- The fixed half of a lift-off hinge, attached to the right outer wall of an outdoor steel cabinet. Three per cabinet, 1,200 a year.
- Datum: the upright pin's axis, at the level where the two knuckles meet.
- The wall's face is 4 mm inboard of the axis and runs rearward, flat from 4 mm behind the axis. Ahead of that the cabinet's corner rounds away inboard at 5 mm radius, which clears the door's knuckle by 0.6 mm.
- A 5 mm steel pin is held in this part below the datum and must not lift out.
- The door's knuckle, 8.5 mm outside and 32 mm tall, drops over the pin from above and rests on this part.
- As the door swings, the edge of its sheet circles the axis at 5 mm radius. Opened 180°, the sheet lies 4.75 mm from the wall.
- Load: a door taken as 10 kg, so 98 N down if one hinge carries it all. With its weight 230 mm out and the end hinges 630 mm apart, the top one is pulled with 98 × 230 / 630 = 36 N.

A strip curled at one end does the whole job, with no machining. It is 1.5 mm galvanised DX51D, laser cut and curled, and welds readily to a galvanised wall.

The knuckle is curled to a 5 mm bore, so the pin is a drive fit before it is welded. Its outside diameter is 8 mm. That keeps it about 1 mm inside the circle of the door's edge, and puts the leaf's flat exactly on the wall, 2.5 + 1.5 = 4 mm from the axis.

The knuckle is 32 mm tall and its upper end carries the door. The leaf goes on up another 32 mm, which doubles the height welded to the wall. There its edge is cut back to 5.25 mm behind the axis, more than 1 mm clear of the door's knuckle.

The leaf is 20 mm wide. At 1.5 mm thick it leaves 3.25 mm to the door's sheet when the door is folded back.

The model, in CadQuery:

```python
"""Right pin leaf."""

import cadquery as cq

LEAF_T = 1.5
LEAF_W = 20
HINGE_L = 64
PIN_D = 5
SOCKET_BORE = 5.5
CURL = 300

bore = PIN_D

leaf_x = -bore / 2 - LEAF_T
socket_y = SOCKET_BORE / 2 + LEAF_T + 1

curl = (
    cq.Workplane("XZ")
    .moveTo(leaf_x, -HINGE_L / 2)
    .rect(LEAF_T, HINGE_L / 2, centered=False)
    .revolve(CURL, (0, 0, 0), (0, 1, 0))
)
lower = cq.Workplane("XY", origin=(leaf_x, 0, -HINGE_L / 2)).box(
    LEAF_T, LEAF_W, HINGE_L / 2, centered=False
)
upper = cq.Workplane("XY", origin=(leaf_x, socket_y, 0)).box(
    LEAF_T, LEAF_W - socket_y, HINGE_L / 2, centered=False
)
leaf = curl.union(lower).union(upper)

result = leaf
```
